A control box of 2 mm stainless sheet, 300 x 300 mm and open at the front, has to be closed by a removable 2 mm panel of the same size. Between them goes a foam gasket, 3 mm thick and squeezed to 2 mm, to keep out splashes to IP54. This part forms the box's front edge: it is joined to the four walls for good, and gives the gasket its seat and the panel's M4 x 8 screws their hold. The electrical units are put in through it afterwards; the widest reaches 130 mm to one side of the centre. The panel comes off for service, so the threads are used again and again. 120 boxes a year.

Folding the walls inwards would give a seat with four open corners. A separate flat frame is unbroken all round: 300 x 300 mm outside, laser cut in one piece from 3 mm stainless 304 and welded to the walls.

It is 16 mm wide. That leaves a window of 268 mm, 4 mm clear of the widest unit, and room for the gasket on both sides of the screws.

Thread decides the thickness. M4 gets over four turns in 3 mm, but fewer than three in the walls' 2 mm. An M4 x 8 screw, after panel and squeezed gasket, has 4 mm left and so uses all of it.

Eight screws, at the corners and mid-sides, stand 141 mm apart, which keeps the thin panel pressing on the foam between them. Their holes are 9 mm from the outer edge, clear of the walls behind, and are tapped after welding so that heat doesn't distort the threads.

The model, in FreeCAD:

```python
"""Box frame."""

import FreeCAD as App
import Part
from FreeCAD import Vector

BOX_W = 300
BOX_H = 300
FRAME_W = 16
FRAME_T = 3
PANEL_SCREWS = [(i * (BOX_W / 2 - 9), j * (BOX_H / 2 - 9)) for i in (-1, 0, 1) for j in (-1, 0, 1) if i or j]

thickness = FRAME_T
hole = 4


def rounded_plate(width, height, radius):
    plate = Part.makeBox(width, height, thickness, Vector(-width / 2, -height / 2, 0))
    upright = [e for e in plate.Edges if abs(e.tangentAt(e.FirstParameter).z) > 0.99]
    return plate.makeFillet(radius, upright)


opening = rounded_plate(BOX_W - 2 * FRAME_W, BOX_H - 2 * FRAME_W, 3)

screw_holes = [Part.makeCylinder(hole / 2, thickness + 2, Vector(x, y, -1)) for x, y in PANEL_SCREWS]

rim = rounded_plate(BOX_W, BOX_H, 0.5).cut(screw_holes).cut(opening)

result = rim
Part.show(result)
```
